The front cross member closes the bed of a gantry machining centre and houses the operator's stop button. Measure x from the bed's middle, y from the member's centre line (front negative) and z from the floor.

It fits between side beams at x = ±590. A front plate lies on it at y = −80, and an inner long member butts on its back at y = +80, x = −50. Its top is at z = 560. A leg stands under it at z = 340, x = −410, y = +39, and brings 8 kN up, with the foot's screw 138 further left.

On top lies a plate with M8 screws at x = 85 and 525, y = −55. The plate holds a 22 mm button at x = 135, y = −45, whose nut is 31 across corners and hangs below the plate. The button's cable leaves downward at x = 135 through a grommet for a 50 mm hole. An air block sits on the back with M4 screws at x = 88 and 132, z = 470. Forty a year.

The neighbours set the outside at 160 x 220 and the length at 1,180, so I choose the wall and the openings. S235 tube with an 8 mm wall has a section modulus near 355,000 mm³. The foot's 8 kN acts 42 from the left beam, which puts about 1.39 million N mm into the member at the leg: 4 MPa. The wall is set by the threads instead, since 8 mm gives the M8 screws one diameter of grip.

The button's nut needs room below its plate, so the top has a 40 mm hole, 4 clear of the nut's corners. A 50 mm hole in the underside takes the grommet, and is wide enough to pull the cable's end through. Two M4 threads in the back wall take the air block.

The tube is sawn square, then drilled and tapped in a jig before welding. A 6.5 mm vent in the underside serves the welder.

The part in OpenSCAD (millimetres):

```openscad
// Front member. The origin is the middle of the tube, 450 above the floor.

$fn = 96;
eps = 0.1;

UP = [0, 0, 0];  // rotations that turn +z to the face's normal
DOWN = [180, 0, 0];
BACK = [-90, 0, 0];
BED_W = 1500;
BED_TOP = 560;
SIDE = [160, 280, 10];
CROSS = [160, 220, 8];
BED_IN = BED_W / 2 - SIDE[0];
UNDER = BED_TOP - CROSS[1];
SUPPORT_HOLES = [85, 525];
SUPPORT_HOLE_Y = -55;
FRONT_BUTTON = [135, -45];  // the operator's emergency stop
TEE_HOLE = 22;
FIRST_TEE = [110, 470];  // behind the front member
CABLE_WAY = 50;
BUTTON_WAY = 40;

function pm(size, middle = 0) = [middle - size, middle + size];

// Holes into the face that looks along the normal.
module holes(points, normal, d, depth) {
    for (p = points)
        translate(p)
            rotate(normal)
                translate([0, 0, -depth - eps])
                    cylinder(d = d, h = depth + 2 * eps);
}

module rounded_rectangle(width, height, r) {
    offset(r = r)
        square([width - 2 * r, height - 2 * r], center = true);
}

// A cold-formed hollow section along x about the origin, with a vent for welding in its underside.
module tube(section, length) {
    width = section[0];
    height = section[1];
    wall = section[2];
    difference() {
        rotate([90, 0, 90])
            linear_extrude(height = length, center = true)
                difference() {
                    rounded_rectangle(width, height, 1.5 * wall);
                    rounded_rectangle(width - 2 * wall, height - 2 * wall, 0.5 * wall);
                }
        holes([[0, 0, -height / 2]], DOWN, 6.5, wall);
    }
}

difference() {
    tube(CROSS, 2 * BED_IN);
    holes([for (x = SUPPORT_HOLES) [x, SUPPORT_HOLE_Y, CROSS[1] / 2]], UP, 8, CROSS[2]);
    holes([[FRONT_BUTTON[0], FRONT_BUTTON[1], CROSS[1] / 2]], UP, BUTTON_WAY, CROSS[2]);
    holes([[FRONT_BUTTON[0], 0, -CROSS[1] / 2]], DOWN, CABLE_WAY, CROSS[2]);
    holes([for (x = pm(TEE_HOLE, FIRST_TEE[0])) [x, CROSS[0] / 2, FIRST_TEE[1] - UNDER - CROSS[1] / 2]],
          BACK, 4, CROSS[2]);
}
```
